Two air brakes are each switched by a 3/2 valve, and one block should join valves, supply, exhaust and sensing inside a small steel box. Each valve is 42 x 16 mm and 40 mm high, with its outlet in the middle, supply and exhaust 9 mm either side, and M3 screws at 17 mm either side; each outlet feeds a 4 mm hose through an M5 fitting and a pressure switch with a G1/8 thread, 17 mm across flats. Supply and exhaust come through the box's 2 mm side wall as G1/8 fittings, the air is at up to 7 bar, the room is about 118 x 105 x 170 mm, and 300 blocks are made each year.

All passages can be straight drillings, so the block is milled from 6061-T6 bar, 70 x 30 x 50 mm.

Two 6 mm galleries run lengthwise from the G1/8 ports in the end face, one for supply and one for exhaust. They are 18 mm apart, which puts them right under the valves' outer ports; short 3 mm holes join them. The middle port goes deeper, between the galleries, to a 4.2 mm cross hole. One end of that hole takes the M5 hose fitting and the other the pressure switch, so each switch reads its own brake line.

The valves stand 26 mm apart. This is set by the pressure switches, whose hexagons need room to turn, and not by the 16 mm valves.

Two M4 threads beside the ports hold the block to the box wall, so ports and screws share one face. The galleries are blind, so no plugs are needed.

The part in build123d (millimetres):

```python
"""Manifold."""

from collections import namedtuple
from build123d import *

X, Y, Z = Vector(1, 0, 0), Vector(0, 1, 0), Vector(0, 0, 1)
FLIP = Rot(180, 0, 0)
ABOVE, BELOW = (Align.CENTER, Align.CENTER, Align.MIN), (Align.CENTER, Align.CENTER, Align.MAX)
PITCH = {3: 0.5, 4: 0.7, 5: 0.8, 6: 1, 8: 1.25, 10: 1.5, 12: 1.75}
G18, G14, G12, G34 = 9.728, 13.157, 20.955, 26.441  # pipe threads G1/8, G1/4, G1/2, G3/4
PITCH |= {G18: 0.907, G14: 1.337, G12: 1.814, G34: 1.814}
MANIFOLD, VALVE_X, VALVE_PORT = (70, 30, 50), (-28, -54), 9
Holes = namedtuple("Holes", "kind places d depth pitch", defaults=[0])


def level(z):
    return Pos(0, 0, z)


def facing(way, *points):
    return [Plane(p, z_dir=way).location for p in points]


def lifted(places, by, flip=False):
    return [p * level(by) * (FLIP if flip else Pos()) for p in places]


def drilled(places, d, depth):
    return Holes("drill", places, d, depth)


def gallery(places, d, depth):
    """A way for air or oil; it ends in the drill's point."""
    return Holes("gallery", places, d, depth)


def tapped(places, d, depth, pitch=None):
    return Holes("tap", places, d, depth, pitch or PITCH[d])


def tap_drill(h):
    """Diameter and depth of the hole under a thread."""
    return round((h.d - h.pitch) * 20) / 20, h.depth + 2 * h.pitch


def cut(holes):
    for h in holes:
        with Locations(h.places):
            Cylinder(h.d / 2, h.depth, align=BELOW, mode=Mode.SUBTRACT)
            if h.kind == "tap":
                core, depth = tap_drill(h)
                Cylinder(core / 2, depth, align=BELOW, mode=Mode.SUBTRACT)
            if h.kind == "chamfer":
                Cone(h.d / 2, h.d / 2 + h.depth, h.depth, align=BELOW, mode=Mode.SUBTRACT)
        if h.kind == "gallery":
            with Locations(lifted(h.places, -h.depth, flip=True)):
                Cone(h.d / 2, 0, 0.3 * h.d, align=ABOVE, mode=Mode.SUBTRACT)


MANIFOLD_SCREWS = facing(X, (0, 8, -17), (0, 8, 17))
MANIFOLD_PORTS = facing(X, (0, 21, VALVE_PORT), (0, 21, -VALVE_PORT))  # supply and exhaust: G1/8 port
VALVES = [Plane((x, MANIFOLD[1], 0), x_dir=Z, z_dir=Y).location for x in VALVE_X]
VALVE_SCREWS = [Pos(x, 0) for x in (-17, 17)]
OUTLETS, SENSING = (facing(s * Z, *[(x, 9, s * MANIFOLD[2] / 2) for x in VALVE_X]) for s in (-1, 1))
MANIFOLD_HOLES = [gallery(MANIFOLD_PORTS, 6, 58), tapped(MANIFOLD_PORTS, G18, 9), tapped(MANIFOLD_SCREWS, 4, 10),
                  drilled([v * Pos(x, 0) for v in VALVES for x in (-VALVE_PORT, VALVE_PORT)], 3, 9), drilled(VALVES, 3, 21), tapped([v * s for v in VALVES for s in VALVE_SCREWS], 3, 8),
                  drilled(SENSING, 4.2, MANIFOLD[2]), tapped(SENSING, G18, 9), tapped(OUTLETS, 5, 6)]

with BuildPart() as manifold:
    Box(*MANIFOLD, align=(Align.MAX, Align.MIN, Align.CENTER))
    cut(MANIFOLD_HOLES)

result = manifold.part
```
